When a pole-top fuse blows, a brass latch at the top of its tube must turn 30 degrees and let the tube fall. It may have stood for years in the rain before that. This pin is the latch's pivot.

- The latch has two ears, each 2.5 mm thick and 16 mm apart inside. One has a 4 mm hole, the other a 3 mm hole, on one axis.
- Between them is a folded steel clamp, 15 mm wide outside, with two 2 mm walls and 4 mm holes.
- The pin must stay in for good, yet must not squeeze the ears on the clamp.
- Load across the pin: 42 N from a contact spring plus 30 N from the fuse link, 72 N in all, and about twice that while the tube is pulled open. It is greatest, about 190 N, when the hook stick thrusts the tube home with 200 N and the latch stops it.
- It need not carry current.
- One per cutout, 30,000 a year, fitted on a bench from one side.

A pin that seizes would stop the fuse from dropping open, so freedom to turn matters more here than strength. I use 304 stainless, which won't rust tight in its holes, and a 3.7 mm shank with 0.3 mm of play.

Strength is ample: 190 N shared by two shear planes, the smaller of 6.2 mm² at the tenon, is under 16 MPa.

An ordinary rivet would draw the ears together as it was set. This pin has a shoulder instead. The shank is 18.5 mm long, exactly from the outside of the first ear to the inside of the second. There it steps down to a 2.8 mm tenon, which passes through the 3 mm hole and is peened over to 4.5 mm. The second ear is gripped between shoulder and peen, and the distance between the ears stays as it was.

The other end has a 6 mm head, 1.5 mm high. Head and tenon are both formed by cold heading, which suits 30,000 a year and wastes no metal. The pin is shown as set.

CAD program (OpenSCAD, mm):

```openscad
// Pivot pin.

$fn = 96;

clamp_t = 2;
upper_gap = 11;
pin_d = 3.7;
pin_head_d = 6;
pin_head_h = 1.5;
pin_head_r = 1.2;
tenon_d = 2.8;
peen_d = 4.5;
peen_h = 1.2;
peen_r = 0.8;
contact_t = 2.5;
contact_r = 2;
ear_play = 0.5;
nose_r = contact_r + contact_t;
upper_web = upper_gap + 2 * (clamp_t + ear_play - contact_r);
upper_grip = upper_web + 2 * nose_r;

grip = upper_grip;

shoulder = grip - contact_t;
end = grip + peen_h;

// Points of a quarter circle about c, counterclockwise from angle start.
function quarter(c, r, start) =
    let (n = $fn / 4)
    [for (i = [0 : n]) c + r * [cos(start + 90 * i / n), sin(start + 90 * i / n)]];

rotate_extrude()
    polygon(concat(
        [[0, -pin_head_h]],
        quarter([pin_head_d / 2 - pin_head_r, pin_head_r - pin_head_h], pin_head_r, -90),
        [
            [pin_head_d / 2, 0],
            [pin_d / 2, 0],
            [pin_d / 2, shoulder],
            [tenon_d / 2, shoulder],
            [tenon_d / 2, grip],
            [peen_d / 2, grip]
        ],
        quarter([peen_d / 2 - peen_r, end - peen_r], peen_r, 0),
        [[0, end]]
    ));
```
